Two rows of seven steel rollers, each 1.5 mm in diameter and 2 mm long, must stay evenly spaced between a gripper's fixed rail and its moving jaw. Rail and jaw have parallel 90° flanks 1.5 mm apart. With the corner line midway between them as datum, the rollers' middles lie 2.2 mm down each leg, and the channel wall stands 3.36 mm behind the corner. End plates on the jaw are 20 mm apart, and the spacer shifts 1.6 mm relative to them over a stroke. The rollers should stay in it while it is handled and slid into place, and it should go in either way round. It carries no working load, runs in grease at 0 to 60 °C, and is needed 8,000 times a year.

Fourteen small windows in an angled strip, 8,000 times a year, call for moulding. Acetal slides well on steel and is springy enough to snap the rollers in.

The strip is 1.0 mm thick, so it keeps 0.25 mm off both flanks. Its length of 17.8 mm leaves 20 - 1.6 - 17.8 = 0.6 mm of end play for moulding scatter and heat.

The rollers stand 2.4 mm apart. Each window is 1.6 mm wide in the middle and narrows to 1.36 and 1.40 mm at the faces, less than the roller's 1.5 mm, so lips hold it on both sides. The wider face, toward the jaw, is where it snaps in. The window's wall near the ridge follows the mould's pull with 1° of draft.

The gate's stub would rub on an end plate, so it sits in a notch 0.5 mm deep. Both ends have the notch, and the cage fits either way round.

CAD program (CadQuery, mm):

```python
"""Cage."""

from math import radians, sqrt, tan
import cadquery as cq

ROLLER_L = 2.0
ROLLERS = 7
ROLLER_PITCH = 2.4
ROLLER_OUT = 2.2  # from the cage's ridge to the middle of a roller
CAGE_T, CAGE_LEG, CAGE_L, CAGE_R, CAGE_DRAFT = 1.0, 4.05, 17.8, 0.4, 1
WINDOW_INNER, WINDOW_MIDDLE, WINDOW_OUTER = 1.36, 1.6, 1.4  # lips on both faces keep a roller; it snaps in from the jaw's side
WINDOW_PLAY, WINDOW_R = 0.2, 0.23
GATE_POCKET_R, GATE_SUNK = 0.8, 0.5  # a notch in each end of the ridge; the gate's vestige stays in it, clear of the end plate


def roller_places():
    """The middle of each roller in its cage, z along the roller."""
    return [
        cq.Location((0, 0, 0), (1, 0, 0), k * 45) * cq.Location(((n - (ROLLERS - 1) / 2) * ROLLER_PITCH, 0, -ROLLER_OUT))
        for k in (-1, 1)
        for n in range(ROLLERS)
    ]


def cage_section():
    """(y, z) round the angled strip; its ridge is at the origin."""
    leg, t = CAGE_LEG / sqrt(2), CAGE_T / 2 / sqrt(2)
    return [(0, 2 * t), (-leg - t, t - leg), (t - leg, -leg - t), (0, -2 * t), (leg - t, -leg - t), (leg + t, t - leg)]


def cage_window():
    """The room of one roller: z along it, +y toward the jaw. The wall at the ridge stands along the mould's pull."""
    end = (ROLLER_L + WINDOW_PLAY) / 2
    sections = []
    for y, width in ((-CAGE_T / 2, WINDOW_INNER), (0, WINDOW_MIDDLE), (CAGE_T / 2, WINDOW_OUTER)):
        top = end + (y + CAGE_T / 2) * tan(radians(45 + CAGE_DRAFT))
        section = cq.Sketch().rect(width, top + end).vertices().fillet(WINDOW_R)
        sections.append(section.moved(cq.Location((0, (top - end) / 2, -y))))
    return cq.Workplane("XZ").placeSketch(*sections).loft(ruled=True)


cage = (
    cq.Workplane("YZ", origin=(-CAGE_L / 2, 0, 0))
    .polyline(cage_section())
    .close()
    .extrude(CAGE_L)
    .edges("|X")
    .filter(lambda e: abs(e.Center().y) < 0.01)
    .fillet(CAGE_R)
)

room = cage_window().val()
for place in roller_places():
    turn = 0 if place.toTuple()[0][1] > 0 else 180
    cage = cage.cut(cq.Workplane(obj=room.moved(place * cq.Location((0, 0, 0), (0, 0, 1), turn))))

# pocket of the gate, at both ends so that the cage goes in either way round
pockets = (
    cq.Workplane("XY")
    .rarray(CAGE_L + 2 * (GATE_POCKET_R - GATE_SUNK), 1, 2, 1)
    .circle(GATE_POCKET_R)
    .extrude(CAGE_LEG, both=True)
)

result = cage.cut(pockets)
```
